Opposite its servo, a robot's leg joint turns on a fixed, fully threaded M3 bolt. This part fills a channel in the plastic arm and gives the bolt a longer bearing than the arm's 1.5 mm skin.

Take the bolt's axis and the channel's roof as datum. The channel is 13.6 mm wide at the roof and 2.1 mm deep, with flanks closing by 10° toward its mouth. It has a round end toward the load and opens by 0.7° a side toward the arm's tip, which is rounded about the axis at a radius of 9.3 mm. The roof and the arm's inner face both slope by 0.7°, away from the nut toward that tip. A nut on the bolt has its face 4.8 mm from the roof and must not rub in normal running.

The arm is hooked on with the bolt leaning up to 24°, toward the arm's tip on the nut's side, and then swung upright. In use the bolt presses toward the load with up to 4 N over 180° of travel; the arm's own bore takes the opposite push. Make 15,000 a year.

The channel already has undercut flanks, so the part is a dovetail that slides in from the arm's tip with 0.05 mm of play. Once the bolt passes through, it cannot slide out. It needs no fastener, and moulded ABS gives the whole shape in a two-plate mould.

A hub extends the bearing to 4.4 mm from the roof. That leaves 0.4 mm to the nut, and if someone squeezes the arm inward, the hub meets the nut before the arm bends far. The pressure is small: 4 N / (3 × 4.4 mm) = 0.3 MPa.

The bore is 3.2 mm wide and flares by 24° toward the arm's tip, so that the leaning bolt can enter. At the hub's end this flare reaches 3.6 mm from the axis, beyond the hub's 3.25 mm radius. The hub is therefore left open on that side, and the full length bears toward the load.

A bolt's thread running in ABS will wear it; the life is to be tested.

The model, in CadQuery:

```python
"""Pivot bush."""

import math
import cadquery as cq

DRAFT = 0.7  # on long faces along a mould's pull
NUT_H = 2.4
EAR_Z = 6.3
HOLDER_H = 19.6
HOLDER_FLOOR = EAR_Z - HOLDER_H
SPAN = 44
ARM_W = 18.6
PIVOT_BORE = 3.2
HOOK_TILT = 24
SKIN = 1.5  # arm left outside the insert's channel
INSERT_Z, INSERT_EDGE_R = SPAN / 2 - SKIN, 0.5
HORN_T = 3.3
BUSH_W, BUSH_T, DOVETAIL, BUSH_PLAY = 13.6, 2.6, 10, 0.05
HUB_D, HUB_CUT, HUB_PLAY = 6.5, 1, 0.4  # of the pivot bush; it is open toward the arm's tip
HUB_H = INSERT_Z + HOLDER_FLOOR - NUT_H - HUB_PLAY


def tan(degrees):
    return math.tan(math.radians(degrees))


def polar(radius, degrees):
    return radius * math.cos(math.radians(degrees)), radius * math.sin(math.radians(degrees))


def tongue(radius, length):
    """A round end about the origin, and flanks that open by the draft toward +x."""
    x, y = polar(radius, 90 + DRAFT)
    wide = y + (length - x) * tan(DRAFT)
    return (
        cq.Workplane("XY")
        .moveTo(x, y)
        .threePointArc((-radius, 0), (x, -y))
        .lineTo(length, -wide)
        .lineTo(length, wide)
        .close()
    )


def dovetail(play=0):
    """The bush's shape; it slides into the idler arm from the tip, and the bolt pins it there."""
    return (
        tongue((BUSH_W - play) / 2, ARM_W)
        .extrude(BUSH_T, taper=DOVETAIL)
        .rotate((0, 0, 0), (1, 0, 0), 180)  # inserts hang from z = 0
        .rotate((0, 0, 0), (0, 1, 0), -DRAFT)
    )


def pivot_bore():
    """The bolt's bore through bush (under z = 0) and arm (over it). Each flares to one side for hooking on, and bears on the other."""
    bore = cq.Workplane("XY")
    for z in (-HUB_H - 1, 0, SKIN + 1):
        bore = bore.copyWorkplane(
            cq.Workplane("XY", origin=(-z * tan(HOOK_TILT) / 2, 0, z))
        ).slot2D(PIVOT_BORE + 0.1 + abs(z) * tan(HOOK_TILT), PIVOT_BORE)
    return bore.loft(ruled=True)


def insert_blank(body):
    """An insert's outside: it ends flush with the arm's tip."""
    height = HORN_T + 2
    outside = (
        cq.Workplane("XY", origin=(0, 0, 1 - height))
        .circle(ARM_W / 2 + height * tan(DRAFT))
        .extrude(height, taper=DRAFT)
    )
    return body.intersect(outside).faces("<Z").edges().fillet(INSERT_EDGE_R)


def hub():
    """The hub lengthens the bearing, and meets the pivot nut if the arm is pressed in."""
    body = cq.Workplane("XY")
    for z in (-HUB_H, -BUSH_T / 2):
        flare = (z + HUB_H) * tan(DOVETAIL)
        radius, x = HUB_D / 2 + flare, HUB_CUT + flare
        y = math.sqrt(radius**2 - x**2)
        body = (
            body.copyWorkplane(cq.Workplane("XY", origin=(0, 0, z)))
            .moveTo(x, y)
            .threePointArc((-radius, 0), (x, -y))
            .close()
        )
    return body.loft(ruled=True)


bush = insert_blank(dovetail(BUSH_PLAY)).union(hub()).cut(pivot_bore())

result = bush
```
